Up to sixteen leads, four by four at 17 mm pitch and up to 14 mm thick, pass up the middle of a robot's turning joint, and this part keeps them apart from the oil bath and gears around them. Heights count from the fixed deck on which it stands: the deck, 18 mm thick there, has a 106 mm bore right through it and four M6 threads on a 134 mm circle; a recess 180 mm wide and 20 mm high lies above it; gears turn round the part with a 120 mm bore from 101 to 163 mm; a 110 mm lip seal in the column runs on it from 198 to 210 mm; and a turning clamp plate closes the space at 217 mm. The column turns at up to 20 rpm, 180° either way, and 150 parts are needed a year.

The seal sets the outside at 110 mm, which leaves 5 mm to the turning gears. The corner leads reach 43 mm from the middle, so a 96 mm bore clears them by about 5 mm and leaves a 7 mm wall.

It is turned in C45 from hollow bar, so little metal is cut from the bore. The seal's track needs no hardening: 20 rpm on 110 mm is only 0.12 m/s.

A spigot 8 mm long, 0.16 mm smaller than the deck's bore, centres the tube. Above it a flange, 150 mm across and 8 mm thick, takes four M6 screws; their 6 mm heads end at 14 mm, inside the 20 mm recess. Liquid gasket under the flange keeps the oil from leaking down past the spigot. The tube ends at 214 mm, 4 mm past the seal and 3 mm short of the clamp plate. One-millimetre chamfers in the bore spare the leads at the mouth. Outside, the tube's end has a smooth lead-in for the seal, 2.75 mm deep and 5 mm long: a lip for a 110 mm shaft needs about 104.5 mm to slip on without being turned over or cut, and a 1 mm chamfer would narrow the end only to 108 mm. The lead-in begins at 209 mm, above the lip, which lies in the seal's lower half, toward the oil.

CAD program (CadQuery, mm):

```python
"""Cable tube."""

import cadquery as cq

EASY = 0.16  # the play of a large milled pilot
CLEAR = {3: 3.4, 4: 4.5, 5: 5.5, 6: 6.6, 8: 9, 10: 11, 12: 13.5, 16: 17.5, 24: 25}

start, end, edge = -8, 214, 1
pilot, flange, r, bore = (106 - EASY) / 2, 150 / 2, 110 / 2, 96 / 2
SEAL_LEAD_IN = (2.75, 5)  # depth and length, turned smooth: the seal's lip needs about 104.5 to slip on
deep, long = SEAL_LEAD_IN

outer = [
    (pilot - edge, start),
    (pilot, start + edge),
    (pilot, 0),
    (flange - edge, 0),
    (flange, edge),
    (flange, 8 - edge),
    (flange - edge, 8),
    (r, 8),
    (r, end - long),
    (r - deep, end),
]
inner = [
    (bore + edge, start),
    (bore, start + edge),
    (bore, end - edge),
    (bore + edge, end),
]

piece = (
    cq.Workplane("XZ")
    .polyline(outer + inner[::-1])
    .close()
    .revolve(360, (0, 0, 0), (0, 1, 0))
)

# screw holes
screw_holes = (
    cq.Workplane("XY")
    .polarArray(134 / 2, 45, 360, 4)
    .circle(CLEAR[6] / 2)
    .extrude(9)
)

result = piece.cut(screw_holes)
```
